Sliding radially in a chuck at up to 4,010 rpm, this piece carries a soft jaw that grips with 36 kN, 24 mm ahead of the chuck's face, and must bear 40.5 kN outward. Measured back from that face, its guideway is 40 mm wide and 58 mm deep, with rib slots 60 mm across and 15 mm high centred at 32.5 mm, out to a 254 mm rim; a plunger 42 mm long, its front at 21.5 mm and moving 12.5 mm either way, drives it by a T-groove at 10 degrees, converging forward, 18.3 mm from the axis at that front, 37 x 11 mm inside, with an 18 mm neck through 13 mm lips. A cover 8 mm thick reaches 47 mm out, with a catch recess 5 mm deep from 20 to 36 mm; the soft jaw has 1.5 mm x 60 degree serrations and a T-nut, neck 16 mm, head 22 x 9 mm, shoulders at 11 mm. Grease enters by an M8 nipple, and two M4 x 3 mm set screws, set with thread sealant, plug the cross drilling at the ribs' tips; 1,200 a year.

Its flanks and hook slide under load, so the jaw is 20MnCr5, milled from bar, case-hardened and ground.

With the jaw closed, only 24 mm of the hook is in the groove. The neck is 12.4 mm wide between the round reliefs at its roots, and 40.5 kN puts about 140 MPa in it. The reliefs also let the wheel run out, as do those at the ribs' roots.

The pull passes the foot of the serrated step, which has R4, and the T-nut pulls on the slot's roof, which has R1 in its corners. Mass pulls outward at speed, so the back is cut away from 56 to 119 mm and hollowed further beside the grease way.

A lug rises into the cover's recess with 0.5 mm to spare. The nipple sits 11 mm deep in the outer end. From it, drillings lead to closed grooves in the ribs and sides and to the hook.

The part in FreeCAD (millimetres):

```python
"""Master jaw."""

import math
import FreeCAD as App
import Part
from FreeCAD import Vector

PLAY = 0.06  # ground running fits, taken off the inner piece
CLEAR = 0.3  # a side, between faces that don't bear
CHAMFER = 1
BODY_L = 89
RECESS_H = 5
BORE_D = 100
WEB_T = 8
MARK_X = 112
WAY_W = 40
WAY_H = 58
RIB_SPAN, RIB_H, RIB_Z = 60, 15, -32.5
PITCH = {4: 0.7, 5: 0.8, 6: 1, 8: 1, 10: 1.5, 12: 1.75, 20: 2.5, 28: 1, 38: 1.5}  # M8, M28 and M38 have fine pitches
COVER_T, COVER_SLIT = 8, 0.3  # the slit over the master jaws keeps chips out, and lets the jaws spring as they grip
CATCH_H = 5
WEDGE_ANGLE, STROKE = 10, 25
PLUNGER_L = 42
GROOVE_FLOOR, HOOK_H, HOOK_W, LIP_T, NECK_W = 18, 11, 35, 13, 18
ROOT_D, ROOT_UNDERCUT = 5, 0.3  # drilled reliefs at the four roots of the hook's neck
LEAD_IN = 1.5  # on hook and lips, where they meet at assembly
WEB_Z = RECESS_H + WEB_T - BODY_L
PLUNGER_Z = WEB_Z + STROKE / 2 + PLUNGER_L  # at mid-stroke
SLOPE = math.tan(math.radians(WEDGE_ANGLE))
JAW_END, JAW_TEETH = 123, 45
TOOTH_PITCH, TOOTH_ANGLE, TOOTH_H, PITCH_Z = 1.5, 60, 1, 2.5
SLOT_W, SLOT_HEAD_W, SLOT_ROOF, SLOT_FLOOR, SLOT_CHAMFER = 16, 24, -11, -21, 3
ROOF_R = 1  # in the corners of the T-slot's roof, which the T-nut pulls on
RIB_ROOT_D, RIB_UNDERCUT = 3, 0.25  # round run-outs for the grinding wheel, at the roots of the ribs
LUG_XS, LUG_GAP = (23, 33), 0.5
MARK_D, MARK_DEPTH = 1.5, 0.3  # notch that shows the stroke
HOLLOW_XS, HOLLOW_Z, HOLLOW_R = (56, 119), -42.5, 4  # the back is cut away to lighten the jaw
STEP_R = HOLLOW_R  # at the foot of the serrated step, where the hook's pull passes
TROUGH_XS, TROUGH_Y, TROUGH_Z, TROUGH_W, TROUGH_R = (62, 110), 11, -25, 10, 2  # and hollowed beside the grease way
NIPPLE_SINK_D, NIPPLE_SINK_H, NIPPLE_M = 16, 11, 8
TOOTH_FLANK = math.tan(math.radians(TOOTH_ANGLE / 2))
TOOTH_TIP = TOOTH_H - TOOTH_PITCH / 4 / TOOTH_FLANK  # beyond the pitch line
JAW_TOP, JAW_BACK = PITCH_Z + TOOTH_TIP, CLEAR - WAY_H
LUG_Z, SHELF_Z = CATCH_H - COVER_T - LUG_GAP, -COVER_T - COVER_SLIT
SIDE, RIB_TIP, NECK = (WAY_W - PLAY) / 2, RIB_SPAN / 2 - CLEAR, NECK_W / 2 - CLEAR
RIB_FRONT, RIB_BACK = RIB_Z + (RIB_H - PLAY) / 2, RIB_Z - (RIB_H - PLAY) / 2
HOOK_FACE, WING_FACE, SHOULDER = GROOVE_FLOOR + PLAY / 2, GROOVE_FLOOR + HOOK_H - PLAY / 2, GROOVE_FLOOR + HOOK_H + LIP_T + CLEAR
RIB_ROOTS = [(k, j, k * SIDE, z + j * (RIB_ROOT_D / 2 - RIB_UNDERCUT)) for k in (1, -1) for j, z in ((1, RIB_FRONT), (-1, RIB_BACK))]
LEAD_INS = ((HOOK_FACE, SHELF_Z), (WING_FACE, LUG_Z))
ROOTS = [(u, k * NECK) for u in (WING_FACE + ROOT_D / 2 - ROOT_UNDERCUT, SHOULDER - ROOT_D / 2 + ROOT_UNDERCUT) for k in (1, -1)]
JAW_STEP = JAW_END - JAW_TEETH * TOOTH_PITCH
JAW_FIRST_GAP = JAW_STEP + TOOTH_PITCH / 2
NIPPLE_TAP_DEPTH, GREASE_D, GREASE_END = 8, 7, 48
FEED_D, FEED_X, SIDE_FEED_Z = 3, 52, -17  # from the main way to the hook and to both sides
HOOK_FEED_AT, WING_FEED_Y = -24, 13  # along the slope; a groove across the hook leads to a hole through each wing
CROSS_X, RIB_FEED_Y = 58, 24  # a cross drilling leads to a hole through each rib
CROSS_M = 4
CROSS_TAP_DEPTH = 4.1
GROOVE_XS, BALL_D, RIB_GROOVE_H = (54, 114), 5, 0.4  # closed grooves along the ribs' flanks and the sides
SIDE_GROOVE_D, SIDE_GROOVE_W, SIDE_GROOVE_H = 32, 2, 0.5


def wedge_plane(z):
    """Square to the wedge's slope, through the axis at z."""
    return App.Placement(Vector(0, 0, z), App.Rotation(Vector(0, 1, 0), -WEDGE_ANGLE))


def wedge_x(u, z):
    """Where a wedge face that lies u from the middle of the plunger's face passes z ahead of it."""
    return u * math.hypot(1, SLOPE) - z * SLOPE


def cross_bar(points, width):
    """A bar along y, centred on y = 0, from the (x, z) corners of its profile."""
    wire = Part.makePolygon([Vector(x, -width / 2, z) for x, z in points + points[:1]])
    return Part.Face(wire).extrude(Vector(0, width, 0))


def slot_face(length, width):
    """A slot along x, with length between the centres of its round ends."""
    a, r = length / 2, width / 2
    return Part.Face(Part.Wire([
        Part.LineSegment(Vector(-a, -r, 0), Vector(a, -r, 0)).toShape(),
        Part.Arc(Vector(a, -r, 0), Vector(a + r, 0, 0), Vector(a, r, 0)).toShape(),
        Part.LineSegment(Vector(a, r, 0), Vector(-a, r, 0)).toShape(),
        Part.Arc(Vector(-a, r, 0), Vector(-a - r, 0, 0), Vector(-a, -r, 0)).toShape()]))


def vee_groove(length, depth):
    """A 90 degree groove along y, in the face z = 0."""
    return cross_bar([(-depth, 0), (0, -depth), (depth, 0)], length)


def ball_groove(length):
    """The track of a ball along x."""
    a, r = length / 2, BALL_D / 2
    q = r * math.sqrt(0.5)
    profile = Part.Wire([
        Part.LineSegment(Vector(-a - r, 0, 0), Vector(a + r, 0, 0)).toShape(),
        Part.Arc(Vector(a + r, 0, 0), Vector(a + q, q, 0), Vector(a, r, 0)).toShape(),
        Part.LineSegment(Vector(a, r, 0), Vector(-a, r, 0)).toShape(),
        Part.Arc(Vector(-a, r, 0), Vector(-a - q, q, 0), Vector(-a - r, 0, 0)).toShape()])
    return Part.Face(profile).revolve(Vector(0, 0, 0), Vector(1, 0, 0), 360)


def grease_feeds():
    """Mouth and end of each drilling to the hook, the sides and the ribs' flanks."""
    hub = Vector(FEED_X, 0, RIB_Z)
    return [(wedge_plane(PLUNGER_Z).multVec(Vector(HOOK_FACE, 0, HOOK_FEED_AT)), hub),
            *[(Vector(FEED_X, k * SIDE, SIDE_FEED_Z), hub) for k in (1, -1)],
            *[(Vector(CROSS_X, k * RIB_FEED_Y, RIB_BACK), Vector(CROSS_X, k * RIB_FEED_Y, RIB_FRONT + 1)) for k in (1, -1)]]


def tooth_gaps(count):
    """A row of serration gaps along x, in the face z = 0."""
    half = TOOTH_H * TOOTH_FLANK
    gap = cross_bar([(-half, 0), (0, -TOOTH_H), (half, 0)], 2 * WAY_W)
    return [gap.translated(Vector(i * TOOTH_PITCH, 0, 0)) for i in range(count)]


section = [(SIDE - CHAMFER, JAW_BACK), (SIDE, JAW_BACK + CHAMFER), (SIDE, RIB_BACK),
           (RIB_TIP - CHAMFER, RIB_BACK), (RIB_TIP, RIB_BACK + CHAMFER),
           (RIB_TIP, RIB_FRONT - CHAMFER), (RIB_TIP - CHAMFER, RIB_FRONT),
           (SIDE, RIB_FRONT), (SIDE, JAW_TOP)]
section += [(-y, z) for y, z in reversed(section)]
jaw = Part.Face(Part.makePolygon([Vector(0, y, z) for y, z in section + section[:1]])).extrude(Vector(JAW_END, 0, 0))
run_outs = []
for k, j, y, z in RIB_ROOTS:  # cut at 45 degrees
    run_out = slot_face(2 * math.sqrt(2), RIB_ROOT_D).extrude(Vector(0, 0, JAW_END))
    turn = App.Rotation(Vector(1, 1, 1), 120) * App.Rotation(Vector(0, 0, 1), 45 * k * j)
    run_outs.append(run_out.transformed(App.Placement(Vector(0, y + k, z + j), turn).toMatrix()))
jaw = jaw.cut(run_outs)

# shelf under the cover, safety lug, serration and hollow back
shelf = cross_bar([(0, JAW_TOP), (0, SHELF_Z), (LUG_XS[0], SHELF_Z), (LUG_XS[0], LUG_Z), (LUG_XS[1], LUG_Z), (LUG_XS[1], SHELF_Z),
                   (JAW_STEP, SHELF_Z), (JAW_STEP, JAW_TOP)], 2 * WAY_W)
foot = Vector(JAW_STEP, 0, SHELF_Z)
shelf = shelf.makeFillet(STEP_R, [e for e in shelf.Edges if (e.CenterOfMass - foot).Length < 1e-6])
jaw = jaw.cut(shelf)
jaw = jaw.cut([gap.translated(Vector(JAW_FIRST_GAP, 0, JAW_TOP)) for gap in tooth_gaps(JAW_TEETH)])
hollow = Part.makeBox(HOLLOW_XS[1] - HOLLOW_XS[0], 2 * WAY_W, WAY_H, Vector(HOLLOW_XS[0], -WAY_W, HOLLOW_Z - WAY_H))
hollow = hollow.makeFillet(HOLLOW_R, [e for e in hollow.Edges
                                      if abs(e.CenterOfMass.z - HOLLOW_Z) < 1e-6 and abs(e.CenterOfMass.y) < 1e-6])
jaw = jaw.cut(hollow)

trough = slot_face(TROUGH_XS[1] - TROUGH_XS[0] - TROUGH_W, TROUGH_W).extrude(Vector(0, 0, -WAY_H))
trough = trough.makeFillet(TROUGH_R, [e for e in trough.Edges if abs(e.CenterOfMass.z) < 1e-6])
jaw = jaw.cut([trough.translated(Vector(sum(TROUGH_XS) / 2, k * TROUGH_Y, TROUGH_Z)) for k in (1, -1)])

# all round the hook
wedge = wedge_plane(PLUNGER_Z).toMatrix()
around = Part.makeBox(2 * SHOULDER, BORE_D, 2 * BODY_L, Vector(-SHOULDER, -BORE_D / 2, -BODY_L))
around = around.cut([
    Part.makeBox(HOOK_H - PLAY, HOOK_W, 2 * BODY_L, Vector(HOOK_FACE, -HOOK_W / 2, -BODY_L)),
    Part.makeBox(BORE_D, 2 * NECK, 2 * BODY_L, Vector(HOOK_FACE, -NECK, -BODY_L))])
jaw = jaw.cut(around.transformed(wedge))
jaw = jaw.cut([Part.makeCylinder(ROOT_D / 2, 2 * BODY_L, Vector(u, y, -BODY_L)).transformed(wedge) for u, y in ROOTS])

# lead-ins
jaw = jaw.cut([vee_groove(HOOK_W + 2 * LEAD_IN, LEAD_IN).translated(Vector(wedge_x(u, z - LEAD_IN - PLUNGER_Z), 0, z))
               for u, z in LEAD_INS])

# stroke mark
jaw = jaw.cut(Part.makeCylinder(MARK_D / 2, JAW_TOP, Vector(MARK_X, SIDE - MARK_DEPTH + MARK_D / 2, 0)))

# T-slot with a round end
neck, head = SLOT_W / 2, SLOT_HEAD_W / 2
outline = Part.makePolygon([Vector(JAW_STEP, y, z) for y, z in (
    (head - ROOF_R, SLOT_ROOF), (neck, SLOT_ROOF), (neck, JAW_TOP), (0, JAW_TOP), (0, SLOT_FLOOR),
    (head - SLOT_CHAMFER, SLOT_FLOOR), (head, SLOT_FLOOR + SLOT_CHAMFER), (head, SLOT_ROOF - ROOF_R))])
inset = ROOF_R * (1 - math.sqrt(0.5))
corner = Part.Arc(Vector(JAW_STEP, head, SLOT_ROOF - ROOF_R),
                  Vector(JAW_STEP, head - inset, SLOT_ROOF - inset),
                  Vector(JAW_STEP, head - ROOF_R, SLOT_ROOF)).toShape()
half = Part.Face(Part.Wire(outline.Edges + [corner]))
side = half.extrude(Vector(JAW_END - JAW_STEP, 0, 0))
round_end = half.revolve(Vector(JAW_STEP, 0, 0), Vector(0, 0, 1), 180)
jaw = jaw.cut([side, side.mirror(Vector(0, 0, 0), Vector(0, 1, 0)), round_end])

# nipple's seat and grease way
inward = Vector(-1, 0, 0)
seat = Vector(JAW_END, 0, RIB_Z)
point_h = GREASE_D / 2 * math.tan(math.radians(20))
jaw = jaw.cut([
    Part.makeCylinder(GREASE_D / 2, JAW_END - GREASE_END, seat, inward),
    Part.makeCylinder(NIPPLE_SINK_D / 2, NIPPLE_SINK_H, seat, inward),
    Part.makeCylinder(NIPPLE_M / 2, NIPPLE_SINK_H + NIPPLE_TAP_DEPTH, seat, inward),
    Part.makeCone(GREASE_D / 2, 0, point_h, Vector(GREASE_END, 0, RIB_Z), inward)])  # the drill's point

# cross drilling
jaw = jaw.cut([
    Part.makeCylinder((CROSS_M - PITCH[CROSS_M]) / 2, 2 * RIB_TIP, Vector(CROSS_X, -RIB_TIP, RIB_Z), Vector(0, 1, 0)),
    *[Part.makeCylinder(CROSS_M / 2, CROSS_TAP_DEPTH, Vector(CROSS_X, k * RIB_TIP, RIB_Z), Vector(0, -k, 0)) for k in (1, -1)]])

for mouth, end in grease_feeds():
    jaw = jaw.cut(Part.makeCylinder(FEED_D / 2, (mouth - end).Length + FEED_D, end, mouth - end))

# to the wings
across = App.Placement(Vector(HOOK_FACE, 0, HOOK_FEED_AT), App.Rotation(Vector(0, 0, 1), 90))
jaw = jaw.cut(ball_groove(2 * WING_FEED_Y).transformed((wedge_plane(PLUNGER_Z) * across).toMatrix()))
for k in (1, -1):
    drilling = Part.makeCylinder(FEED_D / 2, BALL_D + HOOK_H)
    through = App.Placement(Vector(HOOK_FACE - BALL_D, k * WING_FEED_Y, HOOK_FEED_AT), App.Rotation(Vector(1, 1, 1), 120))
    jaw = jaw.cut(drilling.transformed((wedge_plane(PLUNGER_Z) * through).toMatrix()))

# grooves in ribs and sides
middle, length = sum(GROOVE_XS) / 2, GROOVE_XS[1] - GROOVE_XS[0]
jaw = jaw.cut([ball_groove(length).translated(Vector(middle, j * RIB_FEED_Y, z + k * (BALL_D / 2 - RIB_GROOVE_H)))
               for z, k in ((RIB_FRONT, 1), (RIB_BACK, -1)) for j in (1, -1)])
side_groove = slot_face(length, SIDE_GROOVE_D).extrude(Vector(0, 0, SIDE_GROOVE_W))
jaw = jaw.cut([side_groove.translated(Vector(middle, k * (SIDE - SIDE_GROOVE_H + SIDE_GROOVE_D / 2), SIDE_FEED_Z - SIDE_GROOVE_W / 2))
               for k in (1, -1)])

result = jaw.removeSplitter()
Part.show(result)
```
